- Floor of a panning camera head on a robot's mast.
- Datum: pan axis at this part's underside; z up, x toward the upright, in mm.
- Below: the pan drive's 30 output face, with four M4 threads 10 deep on a 21 circle and a 12 cable bore. Peak torque 10 N m.
- Above: a 10 thick upright at x 30 to 40, standing at z 10, with M4 threads 10 deep in its foot at (35, ±26).
- A printed shell drops over the other three sides: inside width 74.6, end wall at x -73.3, corner radius 11.3. M3 screws at x -60 and 10, z 4, on both sides hold it. That joint must seal to IP65.
- A converter stands on top, with M3 screws at (-48, ±25).
- 40 a year.

Everything in the head locates from this plate, so I mill it from 6061-T6 in two set-ups and drill the sides in a jig. It is 113 × 74 × 10 mm and follows the shell's inside with a 0.3 mm gap.

The top edge has a rebate 2 mm wide and 3 mm deep on the three shell sides. A foam gasket bonded there is squeezed by the shell's wall. The side M3 threads, centred at z 4, pass 1.5 mm under the rebate.

A 32 mm recess, 2 mm deep, leaves 8 mm under the four pan screws, so M4 × 16 screws get 8 mm of thread in the drive. At 10 N m each carries only 240 N sideways, which friction holds. A 12.5 mm hole passes the cable.

The upright's screws come from below in 6 mm counterbores, which sinks their 4 mm heads 2 mm inside the underside.

CAD program (CadQuery, mm):

```python
"""Head base."""

import cadquery as cq

PITCH = {3: 0.5, 4: 0.7, 5: 0.8, 6: 1, 8: 1.25, 10: 1.5, 12: 1.75}  # ISO 261
CLEAR = {3: 3.4, 4: 4.5, 5: 5.5, 6: 6.6, 8: 9, 10: 11}  # ISO 273, medium
SUNK = {3: 6.5, 4: 8, 5: 9.5, 6: 11, 8: 14.5}  # counterbores for ISO 4762
HEAD_FROM = -76
HEAD_TO = 40
HEAD_HALF = 40

CONVERTER_X, CONVERTER_SCREWS = -48, [(-25, 0), (25, 0)]
SHELL_SCREWS = [(-60, 4), (10, 4)]
HEAD_INNER, HEAD_CORNER, HEAD_PLATE_T = HEAD_HALF - 3, 11, 10  # base and upright follow the shell's inside at 0.3
HEAD_GASKET_T, HEAD_REBATE = 3, 2


def base_plate(thickness, out=0):
    """In the head's (x, y), so much larger on the three sides that the shell covers."""
    end, half, r = HEAD_FROM + 3 - out, HEAD_INNER + out, HEAD_CORNER + out
    return (
        cq.Workplane("XY")
        .box(HEAD_TO - end, 2 * half, thickness, centered=(False, True, False))
        .translate((end, 0, 0))
        .edges("|Z and <X")
        .fillet(r)
    )


top = HEAD_PLATE_T
tap_drill = 3 - PITCH[3]

# Threads at their major diameter; a blind one is drilled two pitches deeper.
shell_threads = (
    cq.Workplane("XZ", origin=(0, HEAD_INNER, 0))
    .pushPoints(SHELL_SCREWS)
    .circle(3 / 2)
    .extrude(7)
    .pushPoints(SHELL_SCREWS)
    .circle(tap_drill / 2)
    .extrude(7 + 2 * PITCH[3])
)

result = (
    base_plate(top - HEAD_GASKET_T)
    .union(base_plate(top, -HEAD_REBATE))
    .faces(">Z")
    .workplane(origin=(0, 0, 0))
    .hole(32, 2)
    .faces(">Z")
    .workplane(origin=(0, 0, 0))
    .hole(12.5)
    .faces(">Z")
    .workplane(origin=(0, 0, 0))
    .polarArray(21 / 2, 45, 360, 4)
    .hole(CLEAR[4])
    .faces(">Z")
    .workplane(origin=(0, 0, 0))
    .pushPoints([(CONVERTER_X, y) for y, _ in CONVERTER_SCREWS])
    .cboreHole(tap_drill, 3, 6, 6 + 2 * PITCH[3])
    .faces("<Z")
    .workplane(origin=(0, 0, 0))
    .pushPoints([(HEAD_TO - 5, s * 26) for s in (1, -1)])
    .cboreHole(CLEAR[4], SUNK[4], 6)
    .cut(shell_threads)
    .cut(shell_threads.mirror("XZ"))
)
```
